A 200 g battery pack must not rattle in the bay of a floor robot that bumps over door sills. The pack is 70 mm long, 37 mm wide and 37 mm high with its long edges rounded to 9 mm, and a screwed door holds it up from below, which leaves 1 mm between its top and the bay's flat roof. The part fills that gap, stays in the bay when the pack is changed, and must not make the door hard to close. A year's need is 60,000.

A gap of 1 mm that varies with two mouldings and a wrapped pack wants something soft, so I use foam. Self-adhesive sheet, die cut, sticks to the roof and stays there when the pack comes out.

At 1.5 mm thick it is squeezed by a third when the door closes. That keeps some pressure on the pack if the gap grows a few tenths, without a hard push on the door.

The pack's rounded edges leave a flat only 37 - 18 = 19 mm wide on top. I make the pad 18 mm wide, so all of it presses, and 50 mm long, which stays inside the pack's 70 mm and steadies it against rocking. The corners have a radius of 2 mm, so they don't start to peel.

The model, in build123d:

```python
"""Battery pad."""

from build123d import *

DRAFT = 1
ADD = Mode.ADD


def poly(*points, r=0):
    face = Face(Wire.make_polygon([(*p, 0) for p in points]))
    return face.fillet_2d(r, face.vertices()) if r else face


def oblong(x0, x1, y0, y1, r=0):
    return poly((x0, y0), (x1, y0), (x1, y1), (x0, y1), r=r)


def pad(w, h, at=(0, 0), r=0):
    return oblong(at[0] - w / 2, at[0] + w / 2, at[1] - h / 2, at[1] + h / 2, r)


def faces_of(outline):
    return [f for o in (outline if isinstance(outline, list) else [outline]) for f in o.faces()]


def prism(outline, z0, z1, draft=DRAFT):
    """Solids from z0 to z1 that narrow toward z1; with a negative draft they widen."""
    solids = [Solid.extrude(Pos(0, 0, z0) * f, (0, 0, z1 - z0)) for f in faces_of(outline)]
    neutral = Plane((0, 0, z0), z_dir=(0, 0, z1 - z0))
    return [s.draft([f for f in s.faces() if abs(f.normal_at().Z) < 0.5], neutral, draft) if draft else s for s in solids]


def rise(outline, z0, z1, draft=DRAFT, mode=ADD):
    """Extrudes the outline in the part that is being built."""
    add(prism(outline, z0, z1, draft), mode=mode)


with BuildPart() as cushion:
    rise(pad(18, 50, r=2), 0, 1.5, 0)

result = cushion.part
```
